- Purpose: cushion the end of travel of a robot's shoulder and elbow, where a cast stop runs into the arm.
- Datum: the front of a steel plate, 72 × 32 mm with 5 mm corners, that carries this part.
- An M8 screw through the plate's middle holds the plate. Its head, 13 mm across and 8 mm high, stands in front of the datum and must be reached from the front.
- At the end of normal shoulder travel, the flat stop is 42 mm in front of the datum and must not touch yet.
- Load: up to 75 kN, from 14 kNm of drive torque and 4 kNm of weight at 240 mm radius. The stop must not reach the screw's head.
- Oil mist, 5 to 50 °C.
- Four per robot, 6,000 a year.

The stop arrives with oil about and a high load, so I use nitrile rubber of 90 Shore A, pressed and cured in a two-part mould. The block is bonded to its plate, since a screw through the rubber would work loose.

It covers the whole plate, 72 × 32 mm, and stands 40 mm high. That keeps it 2 mm clear in normal work and gives 32 mm of squeeze before the stop would reach the screw's head. I estimate 23 mm at full load, still to be tested.

A hole through the middle takes the screw. It is 15.5 mm wide at the front and about 14 mm at the plate, so the 13 mm head passes and clamps steel, not rubber. Walls and hole have 1° of draft for the mould, and the front edge is rounded by 2 mm.

The model, in build123d:

```python
"""Damper."""

import math
from functools import cache
from build123d import *

HERE = Location()
DAMPER = (44, 72, 32)
DAMPER_PLATE = 4


def polar(r, turn):
    return r * math.cos(math.radians(turn)), r * math.sin(math.radians(turn))


def rounded(corners):
    """The circles that round a polygon's corners (u, v, radius), taken anticlockwise."""
    circles = []
    for before, (u, v, r), after in zip(corners[-1:] + corners[:-1], corners, corners[1:] + corners[:1]):
        a, b = ((Vector(*p[:2]) - Vector(u, v)).normalized() for p in (before, after))
        centre = Vector(u, v) + ((a + b).normalized() * r / math.sin(math.radians(a.get_angle(b) / 2)) if r else Vector())
        circles.append((centre.X, centre.Y, math.copysign(r, b.cross(a).Z)))
    return tuple(circles)


def outline(circles, inset=0):
    """The face inside a taut band round circles (u, v, radius), anticlockwise; a negative radius is a hollow."""
    circles = [(Vector(u, v), r - inset) for u, v, r in circles]
    pairs = list(zip(circles, circles[1:] + circles[:1]))
    turns = [math.degrees(math.atan2((d - c).Y, (d - c).X) - math.acos((r - s) / (d - c).length)) for (c, r), (d, s) in pairs]
    edges = []
    for k, ((c, r), (d, s)) in enumerate(pairs):
        if r:
            sweep = (turns[k] - turns[k - 1]) % 360 - 360 * (r < 0)
            edges.append(Edge.make_three_point_arc(*(c + Vector(*polar(r, turns[k - 1] + sweep * f)) for f in (0, 0.5, 1))))
        edges.append(Edge.make_line(c + Vector(*polar(r, turns[k])), d + Vector(*polar(s, turns[k]))))
    return Face(Wire(edges))


def polygon(*corners):
    """A sketch through corners (u, v) or (u, v, radius)."""
    corners = [(*c, 0)[:3] for c in corners]
    area = sum(a[0] * b[1] - a[1] * b[0] for a, b in zip(corners, corners[1:] + corners[:1]))
    return outline(rounded(corners if area > 0 else corners[::-1]))


def oblong(u0, u1, v0, v1, r=0):
    return polygon((u0, v0, r), (u1, v0, r), (u1, v1, r), (u0, v1, r))


def disc(u, v, d):
    return Face(Wire.make_circle(d / 2, Plane((u, v, 0))))


def pad(sketch, z0, z1, at=HERE, draft=0, edge=0, mode=Mode.ADD):
    """Extrudes a sketch from z0 to z1 of `at`; it narrows by its draft and is rounded at z1."""
    face = Pos(0, 0, z0) * sketch
    if (face.normal_at().Z > 0) != (z1 > z0):
        face = -face
    solid = extrude(face, abs(z1 - z0), mode=Mode.PRIVATE).solid()
    if draft:
        walls = [f for f in solid.faces() if abs(f.normal_at().Z) < 0.5]
        solid = solid.draft(walls, Plane((0, 0, z0), z_dir=(0, 0, z1 - z0)), draft)
    if edge:
        solid = solid.fillet(edge, solid.edges().group_by(Axis.Z)[-1 if z1 > z0 else 0])
    solid = at * solid
    if mode != Mode.PRIVATE:
        add(solid, mode=mode)
    return solid


def damper_outline():
    return oblong(-DAMPER[1] / 2, DAMPER[1] / 2, -DAMPER[2] / 2, DAMPER[2] / 2, 5)


@cache
def make_damper():
    """90 Shore A, bonded to its plate. The screw's head lies at the bottom of the hole."""
    with BuildPart() as damper:
        pad(damper_outline(), 0, DAMPER[0] - DAMPER_PLATE, draft=1, edge=2)
        pad(disc(0, 0, 15.5), DAMPER[0] - DAMPER_PLATE, 0, draft=1, mode=Mode.SUBTRACT)
    return damper.part


result = make_damper()
```
